This hub sits on the tilt shaft's end, 40 a year. Datum: shaft end face, distances outward.

- Shaft: Ø60, six M6 and three Ø6 pins on Ø48, pins 6 mm proud.
- Encoder ring: bore 95, outside 115, 10 thick, seat at 3, six M3 on Ø105. Two read heads stand close round it.
- Brake hub: pilot Ø62, seat at 17, six M5 on Ø80; 120 N m.
- Four buffers, Ø20 × 16 with M6 studs 8 long, at radius 70 and 6.5 out, two facing each way round.

At 12° of tilt two buffers touch flat anvils, then parallel to the hub's centreline and 26 mm from it. Together they take 20 J. At 16° solid metal must meet the anvils squarely. Two inductive limit sensors at radius 70, faces at −5.2, reach 2 mm; they must see the hub but never be struck. Free space: Ø180, out to 19.

Ring, brake and stops all need to be true to one shaft, so I mill them as one piece. C45 gives the sensors a steel target and the stops a hard face.

A 4 mm deep recess centres the hub on the shaft, and a 6 mm web takes screws and pins. Two arms, 20 mm wide, reach to radius 89.5 mm. The encoder ring needs the space between radius 47.5 and 60 mm, so there the arms pass beneath as a 7 mm web and rise to full height outside.

That web is the weak section. Over 4.9 mm of travel 10 J per buffer peaks near 4.1 kN. Bending over 13 mm gives 4,100 × 13 / 467 = 114 MPa, and twist with shear reaches about 270 MPa equivalent, which C45 bears.

Each arm has one through thread for two opposed buffers. Beyond 83.5 mm the arms flare to about 40 mm, with faces angled by 4° so that they land flat at 16°. The underside passes the sensors with 1.2 mm to spare.

The model, in build123d:

```python
"""Encoder hub. Carries the encoder ring, the brake's hub and two stop arms, whose hammer ends meet the anvils flat; z = 0 lies on the trunnion's end."""

import math
from functools import cache
from build123d import *

PITCH = {3: 0.5, 4: 0.7, 5: 0.8, 6: 1, 8: 1.25, 10: 1.5, 12: 1.75, 16: 2}  # ISO 261 coarse
THREAD_DEPTH = {3: 8, 4: 11, 5: 14, 6: 14, 8: 16, 10: 24, 12: 21, 16: 30}
CLEARANCE = {3: 3.4, 4: 4.5, 5: 5.5, 6: 6.6, 10: 11}  # ISO 273 medium
COUNTERBORE = {3: 6.5, 5: 10, 6: 11}
DRILL_POINT = 118
EDGE, LEAD_IN = 0.5, 1  # chamfers
FIT = 0.02  # a pilot's clearance, taken off the shaft
STOUT_D = 6
CLOCKING_PLAY = 0.1  # the recess centres the hub; the pins clock it and help the screws to take the stops' torque
STOUT_CLOCKING_D = STOUT_D + CLOCKING_PLAY
BUFFER_ANGLE = 12
STOP_ANGLE = 16
TRUNNION_END_D = 60
TRUNNION_END = 324
MOTOR_AT = 310
HUB_RECESS, HUB_WEB, HUB_BORE, HUB_PCD = 4, 6, 30, 48
RING_BORE = 95
RING_T = 10
RING_PCD = 105
RING_FLANGE_D = 114
HEAD_H = 16
BRACKET_T = 6
PLATE_T = 8
RING_RISE = PLATE_T + BRACKET_T + (HEAD_H - RING_T) / 2
HUB_TOP, HUB_SEAT_D, ARM_W, ARM_FROM, ARM_REACH, HAMMER_AT, ARM_ROOT = 341, 62, 20, 60, 89.5, 83.5, 3.2  # the encoder hub's two stop arms
BUFFER_R = 70
BUFFER_L = 16
BUFFER_THREAD = 6
BUFFER_AT = (TRUNNION_END - HUB_RECESS + HUB_TOP) / 2
ANVIL_Y = ARM_W / 2 + BUFFER_L
BRAKE_HUB_PCD = 80
DOWN = (Align.CENTER, Align.CENTER, Align.MAX)
FLIP = Rot(180, 0, 0)


def polar(radius, angle):
    return radius * math.cos(math.radians(angle)), radius * math.sin(math.radians(angle))


def bolt_circle(pcd, count, z=0, start=0, under=False):
    """Places on a pitch circle, looking up from a face at z, or down from it."""
    return [Pos(*polar(pcd / 2, start + 360 * k / count), z) * (FLIP if under else Pos()) for k in range(count)]


def half_section(*points):
    """The half section of a turned piece, from its corners: (diameter, z) or (diameter, z, chamfer)."""
    with BuildSketch(Plane.XZ) as section:
        with BuildLine():
            Polyline(*[(p[0] / 2, p[1]) for p in points], close=True)
        make_face()
        for d, z, size in (p for p in points if len(p) == 3):
            chamfer(section.vertices().sort_by_distance((d / 2, z, 0))[0], size)
    return section.sketch


def plain_holes(places, d, depth):
    with Locations(*places):
        Cylinder(d / 2, depth, align=DOWN, mode=Mode.SUBTRACT)


def blind_holes(places, d, depth, drill, drilled):
    """A tapped or reamed hole, and the drilled hole that runs on under it to the drill's point."""
    point = drill / 2 / math.tan(math.radians(DRILL_POINT / 2))
    with Locations(*places):
        add(hole_form((0, 0), (d, 0), (d, -depth), (drill, -depth), (drill, -drilled), (0, -drilled - point)), mode=Mode.SUBTRACT)


@cache
def hole_form(*points):
    with BuildPart() as form:
        revolve(half_section(*points), Axis.Z)
    return form.part


def tapped_holes(places, d, pitch=None, depth=None):
    pitch, depth = pitch or PITCH[d], depth or THREAD_DEPTH[d]
    blind_holes(places, d, depth, d - pitch, depth + 3 * pitch)


def screw_holes(places, d, depth, sink=0):
    """Clearance holes; with sink, counterbored so deep."""
    plain_holes(places, CLEARANCE[d], depth)
    if sink:
        plain_holes(places, COUNTERBORE[d], sink)


def hub_pins(z):
    return bolt_circle(HUB_PCD, 3, z, 90)


def buffer_places(side):
    """On the upper (1) or lower (-1) faces of the encoder hub's arms."""
    return [Pos(i * BUFFER_R, side * ARM_W / 2, BUFFER_AT - TRUNNION_END) * Rot(-side * 90, 0, 0) for i in (-1, 1)]


def pitch_hub_holes():
    screw_holes(bolt_circle(HUB_PCD, 6, HUB_WEB), 6, HUB_WEB)
    plain_holes(hub_pins(HUB_WEB), STOUT_CLOCKING_D, HUB_WEB)


ring, top, seat = MOTOR_AT + RING_RISE - TRUNNION_END, HUB_TOP - TRUNNION_END, RING_BORE - FIT
give = math.radians(STOP_ANGLE - BUFFER_ANGLE)
hammer = [(x, (ANVIL_Y - x * math.sin(give)) / math.cos(give)) for x in (HAMMER_AT, ARM_REACH + 1)]
with BuildPart() as hub:
    with BuildSketch(Plane.XY.offset(-HUB_RECESS)) as outline:
        Circle(RING_FLANGE_D / 2)
        Rectangle(2 * ARM_REACH, ARM_W)
        with PolarLocations(0, 2):
            Polygon(*[(x, -y) for x, y in hammer], *reversed(hammer), align=None)
        Circle(ARM_REACH, mode=Mode.INTERSECT)
        fillet([v for v in outline.vertices() if abs(abs(v.Y) - ARM_W / 2) < 0.01], ARM_ROOT)
    extrude(amount=HUB_RECESS + top)
    revolve(half_section((seat, ring), (2 * ARM_FROM, ring), (2 * ARM_FROM, top), (seat - 2 * LEAD_IN, top), (seat, top - LEAD_IN)), Axis.Z, mode=Mode.SUBTRACT)
    revolve(half_section((0, -HUB_RECESS), (TRUNNION_END_D + 2 * EDGE, -HUB_RECESS), (TRUNNION_END_D, EDGE - HUB_RECESS), (TRUNNION_END_D, 0), (HUB_BORE, 0), (HUB_BORE, HUB_WEB),
                         (HUB_SEAT_D, HUB_WEB), (HUB_SEAT_D, top - EDGE), (HUB_SEAT_D + 2 * EDGE, top), (0, top)), Axis.Z, mode=Mode.SUBTRACT)
    pitch_hub_holes()
    plain_holes(bolt_circle(RING_PCD, 6, ring, 30), 3, ring + HUB_RECESS)
    tapped_holes(bolt_circle(BRAKE_HUB_PCD, 6, top), 5)
    plain_holes(buffer_places(1), BUFFER_THREAD, ARM_W)

result = hub.part
```
